- **Purpose:** holds two lithium packs in a fighting robot, and drops out with the hatch below for a quick change. One a year.
- **Datum:** centre of the hatch's inner face.
- **Packs:** each 176 by 52 by 62 mm and 1.25 kg, side by side. They need 3 mm of foam at ends, sides, roof and between them, and 6 mm beneath, so that they may swell.
- **Sockets:** 20 by 40 mm on top of each pack, 76 mm from the middle, in line with the packs' centres. Their plugs go in lengthwise from the middle, above the box; they reach 20 mm past the sockets, and their undersides are 75 mm above the hatch.
- **Frame feet:** undersides 4 mm above the hatch, inner edges 60.6 mm from the centre line. M6 hatch screws enter them at (±74, ±68).
- **Hatch:** two more M6 holes at (0, ±68).
- **Room:** 195 by 152 mm, and 80 high for the box itself.
- Violent shocks in every direction.

Packs and foam add up to 182 by 113 by 71 mm inside. With 3 mm walls, and 5 mm at the sockets' end, the box is 190 by 119 by 74, which passes between the frame's feet with about 1 mm a side.

The hatch serves as the bottom, so the box is open below and the packs go in from there. A 4 mm flange, 188 by 150 mm, fills the gap between hatch and feet. The four hatch screws clamp it there, and shocks go straight into the frame. The two middle holes tie box and hatch together, so they come out as one.

One opening of 48 by 103 mm in the roof, from 42 to 90 mm from the middle, takes both sockets and their plugs.

Two openings with 2 mm round each socket would be too little in a shock. The packs can squeeze their foam by up to 3 mm endwise and, through two layers, nearly 6 mm sideways, so the sockets would strike the openings' edges. The plugs are only 1 mm higher than the roof, and would strike it when the packs sink into the 6 mm beneath. Either blow can break a live socket. So the opening reaches 4 mm past sockets and plugs on every side: 3 mm for the foam along the walls, and 1 mm for a pack that leans. Between the packs it has no edge to strike. Its edges are rounded, for the leads above and the packs below.

The roof foam must not hang across the opening. I ask its designer to shorten it from 130 to 112 mm, by 18 mm at the sockets' end; it then stops 1 mm short of the opening.

The end wall beside the opening lacks the roof's hold. Held at its sides alone, it is bent up to twice as hard, so it is 5 mm thick: (5/3)² = 2.8 times as strong as 3 mm. The extra 2 mm lie outside, and leave 1.5 mm to the end of the room.

For a single box I print it in PA12 powder: it insulates, gives a little before it breaks and needs no mould. Rounded roof edges keep the leads above from chafing.

The part in build123d (millimetres):

```python
"""Battery box. The hatch is its bottom; the hatch's screws clamp its flange to the frame's feet."""

from build123d import *

CLEAR = {3: 3.4, 4: 4.5, 5: 5.5, 6: 6.6, 8: 9, 10: 11, 14: 15.5}  # clearance holes
INSIDE = 76  # half the width of the room for the box
HATCH_SCREW = (74, 68)
PACK = (176, 52, 62)
PACK_PAD = 6
LINER = 3
PACK_V = (PACK[1] + LINER) / 2
PACK_SOCKET_X = -76
PACK_SOCKET = (20, 40, 26)
BOX_WALL, BOX_FLANGE = 3, 4
END_WALL = 5  # at the sockets' end, where the roof doesn't hold it
PLUG_L = 20
SOCKET_PLAY = LINER + 1  # in a shock the packs squeeze their foam, and lean
OPENING = (PACK_SOCKET[0] + PLUG_L + 2 * SOCKET_PLAY, 2 * PACK_V + PACK_SOCKET[1] + 2 * SOCKET_PLAY)  # for both sockets and their plugs
OPENING_EDGE = 0.8  # rounding
BOX_ROOM = (PACK[0] + 2 * LINER, 2 * PACK[1] + 3 * LINER, PACK_PAD + PACK[2] + LINER)


def corners(x, y):
    return [(x, y), (-x, y), (-x, -y), (x, -y)]


BOX_HOLES = [(0, s * HATCH_SCREW[1]) for s in (1, -1)]

length, width, height = BOX_ROOM
with BuildPart() as box:
    with BuildSketch():
        with Locations(((BOX_WALL - END_WALL) / 2, 0)):
            RectangleRounded(length + BOX_WALL + END_WALL, width + 2 * BOX_WALL, LINER + BOX_WALL)
    extrude(amount=height + BOX_WALL)
    fillet(box.faces().sort_by(Axis.Z)[-1].edges(), BOX_WALL)
    with BuildSketch():
        RectangleRounded(length + 2 * BOX_WALL, 2 * INSIDE - 2, 6)
        with Locations(corners(*HATCH_SCREW) + BOX_HOLES):
            Circle(CLEAR[6] / 2, mode=Mode.SUBTRACT)
    extrude(amount=BOX_FLANGE)
    with BuildSketch():
        RectangleRounded(length, width, LINER)
    extrude(amount=height, mode=Mode.SUBTRACT)
    with BuildSketch(Plane.XY.offset(height)):
        with Locations((PACK_SOCKET_X + PLUG_L / 2, 0)):
            RectangleRounded(*OPENING, 3)
    extrude(amount=BOX_WALL, mode=Mode.SUBTRACT)
    roof = box.faces().filter_by(Axis.Z).sort_by(Axis.Z)[-2:]  # its underside and top
    fillet([edge for face in roof for edge in face.inner_wires()[0].edges()], OPENING_EDGE)

result = box.part
```
